Each rotor of our camera drone needs a guard that surrounds the propeller and smooths the air into it. Heights are from the arm's underside, on the motor's axis; the arm comes in along +x.

- Arm: 7.5 wide, 3 thick; wires and tape on it reach height 4.9. It ends in a pad under the motor, whose lobes round the four screws reach 8.2 mm from the axis. It has a pear-shaped hole: 5.4 mm round, with a 2.7 mm nose centred 2 mm toward +x.
- Four M2 button-head screws (heads 3.5 x 1.3) come from below on a 9 mm circle, at 45° to the arm. They pass 3 mm of guard before the arm.
- The 1.5 mm motor shaft turns in the hole and ends at height 0.8. A 3 mm clip turns with it, and from the clip's underside at height 1.5 up, the hole belongs to the motor.
- Motor: 15.8 mm across, up to 13.5. Propeller: 51 mm across, blades between 13.5 and 19.5, tips near 16.5.
- Neighbours leave 31.4 mm of radius.

A 20 N sideways knock on the rim must not bring the guard onto the blades. We need 8,000 a year.

The knock decides the material. Polycarbonate is tough and keeps its stiffness when damp, and 8,000 a year justifies a mould.

The ring is 62 mm over a rolled lip and leaves about 1.5 mm at the blade tips. It hangs on three stirrups from spokes that rise from a hub under the arm. The arm enters between two spokes, below the ring. The spokes are deepest, 5.6 mm, at the knee where the knock bends them most, and they flare into the hub. I estimate 1.2 to 1.5 mm of movement at 20 N, so this needs a test.

Each stirrup's bar lies just inside the bore's radius. The window outside it can then be formed by a straight pull, without side slides. The tall pulled faces have at least 2° draft.

The hub is 3.5 mm thick, with a pear-shaped peg, 0.1 mm free all round, that centres and clocks it. A bore clears the shaft. Spotfaces 0.5 mm deep leave the 3 mm the screws need.

The model, in CadQuery:

```python
"""Duct."""

import math
import cadquery as cq

M2_CLEAR = 2.2
DUCT_HUB_T, DUCT_SPOTFACE = 3.5, 0.5
PILOT_D, PILOT_L, PILOT_NOSE_D, PILOT_NOSE_AT, PILOT_EDGE = 5.4, 1, 2.7, 2, 0.3  # a pear-shaped hole centres and clocks motor and duct
DUCT_PLAY = 0.1
MOTOR_PCD = 9
DUCT_R, DUCT_BORE_R, DUCT_WALL, DUCT_TOP, DUCT_LIP_T, DUCT_LOW, DUCT_THROAT = 31, 26.8, 1.3, 19.5, 1.9, 11.4, 15.8
LIP_R, DUCT_HUB_R, DUCT_DRAFT, SPOTFACE_D, HUB_BORE = 0.6, 7.5, 2, 4, 2.5
SPOKES, SPOKE_EDGE = 3, 1
SPOKE = [(5.5, -1.75, 8, 3.2), (8, -1.7, 6.4, 3.4), (11, -0.3, 4.6, 5.2), (15, 1.8, 3.8, 5.6), (20, 4.4, 3.3, 5), (24.8, 6.8, 3.4, 3.8)]
BAR_IN_R, BAR_OUT_R, BAR_LOW, BAR_TOP, BAR_ROUND = 23.6, 26.5, 4.6, 9, 1.4
STIRRUP_ANGLE, STIRRUP_SLOT_ANGLE, STIRRUP_BLEND, STIRRUP_HEEL = 45, 27, 2.5, 2.2


def polar(r, angle):
    return r * math.cos(math.radians(angle)), r * math.sin(math.radians(angle))


def near(*spots):
    picks = [cq.selectors.NearestToPointSelector((x, y, 0)) for x, y in spots]
    return sum(picks[1:], picks[0])


def pear(d, nose_d, length):
    """Two circles on the x axis and their tangents."""
    lean = math.degrees(math.acos((d - nose_d) / 2 / length))
    back_x, back_y = polar(d / 2, lean)
    nose_x, nose_y = polar(nose_d / 2, lean)
    return (
        cq.Workplane("XY")
        .moveTo(back_x, back_y)
        .threePointArc((-d / 2, 0), (back_x, -back_y))
        .lineTo(length + nose_x, -nose_y)
        .threePointArc((length + nose_d / 2, 0), (length + nose_x, nose_y))
        .close()
    )


def pilot_peg(play):
    outline = pear(PILOT_D - 2 * play, PILOT_NOSE_D - 2 * play, PILOT_NOSE_AT)
    return outline.extrude(PILOT_L).faces(">Z").edges().chamfer(PILOT_EDGE)


MOTOR_HOLES = [polar(MOTOR_PCD / 2, 45 + 90 * k) for k in range(4)]
BAR_MID = (BAR_LOW + BAR_TOP) / 2
THROAT_R = DUCT_BORE_R + 0.2
FLARE_R = DUCT_TOP - DUCT_THROAT
BAR_ROOT_R = DUCT_BORE_R - 0.15


def ring_profile():
    """Section of the lipped ring, carried down to the stirrups' bars."""
    outline = (
        cq.Workplane("XY")
        .moveTo(THROAT_R, DUCT_THROAT)
        .radiusArc((DUCT_R - LIP_R, DUCT_TOP), FLARE_R + 0.5)
        .radiusArc((DUCT_R, DUCT_TOP - LIP_R), LIP_R)
        .lineTo(DUCT_R, DUCT_TOP - DUCT_LIP_T)
        .lineTo(DUCT_R - 1, DUCT_TOP - DUCT_LIP_T)
        .radiusArc((THROAT_R + DUCT_WALL + 0.1, DUCT_THROAT), -2)
        .lineTo(DUCT_BORE_R + DUCT_WALL, DUCT_LOW)
        .lineTo(DUCT_BORE_R + 0.8, BAR_LOW)
        .lineTo(BAR_IN_R + 0.2, BAR_LOW)
        .lineTo(BAR_IN_R, BAR_MID)
        .lineTo(BAR_IN_R + 0.2, BAR_TOP)
        .lineTo(BAR_ROOT_R, BAR_TOP)
        .lineTo(DUCT_BORE_R, DUCT_LOW)
        .close()
    )
    corners = near((DUCT_BORE_R + 0.8, BAR_LOW), (BAR_IN_R + 0.2, BAR_LOW), (BAR_IN_R + 0.2, BAR_TOP))
    return cq.Sketch().face(outline.val()).vertices(corners).fillet(BAR_ROUND).reset()


def arch(angle, heel=0):
    """A drafted opening under the ring, so many degrees wide, along +x; heel rounds the stirrups beside it."""
    half, lean = DUCT_BORE_R * math.sin(math.radians(angle / 2)), DUCT_LOW * math.tan(math.radians(DUCT_DRAFT))
    sill = BAR_LOW - 0.3
    side = [(half + lean + 2 * heel, 0), *([(half + lean + 2 * heel, sill), (half + lean, sill)] if heel else []), (half, DUCT_LOW + 0.1)]
    face = cq.Sketch().polygon([*side, *[(-y, z) for y, z in side[::-1]], side[0]])
    if heel:
        face = face.vertices(near((half, sill), (-half, sill))).fillet(heel).reset()
    face = face.vertices(">Y").fillet(STIRRUP_BLEND).reset()
    return cq.Workplane("YZ", origin=(DUCT_R / 3, 0, 0)).placeSketch(face).extrude(DUCT_R)


def spoke_section(r, z, width, depth):
    crown = width / 2 - depth * math.tan(math.radians(DUCT_DRAFT))
    flank = [(crown, -depth / 2), (width / 2, 0), (crown, depth / 2)]
    outline = [(r, y, z + w) for y, w in [*flank, *[(-y, -w) for y, w in flank]]]
    face = cq.Face.makeFromWires(cq.Wire.makePolygon(outline, close=True))
    corners = [v for v in face.Vertices() if abs(v.Z - z) > 1]
    return face.fillet2D(SPOKE_EDGE, corners).outerWire()


def turned(body, angle):
    return body.rotate((0, 0, 0), (0, 0, 1), angle)


def make_duct():
    core = cq.Workplane(obj=cq.Solid.makeCone(BAR_OUT_R - 0.45, BAR_OUT_R + 0.2, DUCT_LOW + 1))
    slot = arch(STIRRUP_SLOT_ANGLE).cut(turned(core, 180))
    spoke = cq.Workplane(obj=cq.Solid.makeLoft([spoke_section(*section) for section in SPOKE]))

    duct = cq.Workplane("XZ").placeSketch(ring_profile()).revolve(360, (0, 0, 0), (0, 1, 0))
    opening = arch(360 / SPOKES - STIRRUP_ANGLE, STIRRUP_HEEL)
    angles = [360 / SPOKES * k for k in range(SPOKES)]
    for angle in angles:
        duct = duct.cut(turned(opening, angle))
    for angle in angles:
        duct = duct.cut(turned(slot, 180 + angle))

    lean = DUCT_HUB_T * math.tan(math.radians(DUCT_DRAFT))
    hub = (
        cq.Workplane("XZ")
        .polyline([(0, -DUCT_HUB_T), (DUCT_HUB_R - lean, -DUCT_HUB_T), (DUCT_HUB_R, -DUCT_HUB_T / 2), (DUCT_HUB_R - lean, 0), (0, 0)])
        .close()
        .revolve(360, (0, 0, 0), (0, 1, 0))
    )
    for angle in angles:
        duct = duct.union(turned(spoke, 180 + angle))
    duct = duct.union(hub).union(pilot_peg(DUCT_PLAY))

    bore = cq.Solid.makeCone(HUB_BORE / 2 + lean, HUB_BORE / 2, DUCT_HUB_T + PILOT_L, cq.Vector(0, 0, -DUCT_HUB_T))
    holes = (
        cq.Workplane("XY", origin=(0, 0, -DUCT_HUB_T))
        .pushPoints(MOTOR_HOLES)
        .circle(M2_CLEAR / 2)
        .extrude(DUCT_HUB_T)
    )
    spotfaces = (
        cq.Workplane("XY", origin=(0, 0, -DUCT_HUB_T))
        .pushPoints(MOTOR_HOLES)
        .circle(SPOTFACE_D / 2)
        .extrude(DUCT_SPOTFACE)
    )
    return duct.cut(cq.Workplane(obj=bore)).cut(holes).cut(spotfaces)


result = make_duct()
```
